Each front wheel of a test rover hangs from a steering knuckle above it, on a leg that comes down inboard of the wheel. From the leg's foot, the drive's spigot stands up 30 mm with a diameter of 22.8 mm and a 5 mm cross pin at 15 mm; the knuckle's level 28.4 mm socket has its axis 135 mm up, its mouth 57 mm outboard, its bottom 86 mm outboard and a 5 mm cross pin at 76 mm, both pins running fore and aft. The wheel, 250 mm in diameter and 96 mm wide, is centred 27 mm below the foot and 84 mm outboard, and its tread takes 113 N upward, 80 N fore and aft and 70 N sideways; four legs are needed a year.

A single bent tube joins the spigot and the socket without a weld. I take 28 x 3 mm 304, because a 44 mm bend radius is only 1.6 diameters and 304 stretches that far. The loads bend the upright with about 33 N m where the bend starts, which is 25 MPa on 1,334 mm³.

The bend leaves a straight of 42 mm at the top: 29 mm for the socket and 13 mm outside it. The level part passes 23 mm above the wheel. Stock tube has a rough 22 mm bore, so the foot is reamed to 23 mm for 32 mm, which fits the spigot with room for adhesive. The pin holes are 5.2 mm, and adhesive fills their play too.

The part in OpenSCAD (millimetres):

```openscad
// Front leg.

$fn = 192;
eps = 0.01;

WHEEL_R = 125;
LEG_Y = 152;
TUBE_D = 28;
TUBE_WALL = 3;
LEG_BEND = 44;
TUBE_BORE = TUBE_D - 2 * TUBE_WALL;
SPIGOT_SEAT = TUBE_BORE + 1;
CLAMP_TOP = 27;
LEG_FOOT = WHEEL_R + CLAMP_TOP;
SPIGOT_L = 30;
LEG_PIN = 5;
LEG_PIN_AT = 15;
LEG_PIN_WAY = LEG_PIN + 0.2;
FRONT_LEG_Z = 287;
KINGPIN_Y = 228;
KNUCKLE_PAST = 10;

FRONT_LEG = [FRONT_LEG_Z - LEG_FOOT, KINGPIN_Y + KNUCKLE_PAST - LEG_Y];  // rise, run

module section() {
    difference() {
        circle(d = TUBE_D);
        circle(d = TUBE_BORE);
    }
}

// Hole across the tube, along y.
module pin_hole(x, z) {
    translate([x, 0, z])
        rotate([90, 0, 0])
            cylinder(d = LEG_PIN_WAY, h = TUBE_D + 2 * eps, center = true);
}

module bent_tube(rise, run) {
    linear_extrude(rise - LEG_BEND)
        section();
    translate([LEG_BEND, 0, rise - LEG_BEND])
        rotate([90, 0, 0])
            rotate([0, 0, 90])
                rotate_extrude(angle = 90)
                    translate([LEG_BEND, 0])
                        section();
    translate([LEG_BEND, 0, rise])
        rotate([0, 90, 0])
            linear_extrude(run - LEG_BEND)
                section();
}

module bent_leg(rise, run) {
    difference() {
        bent_tube(rise, run);
        translate([0, 0, -eps])
            cylinder(d = SPIGOT_SEAT, h = SPIGOT_L + 2 + eps);
        pin_hole(0, LEG_PIN_AT);
    }
}

difference() {
    bent_leg(FRONT_LEG[0], FRONT_LEG[1]);
    pin_hole(KINGPIN_Y - LEG_Y, FRONT_LEG[0]);
}
```
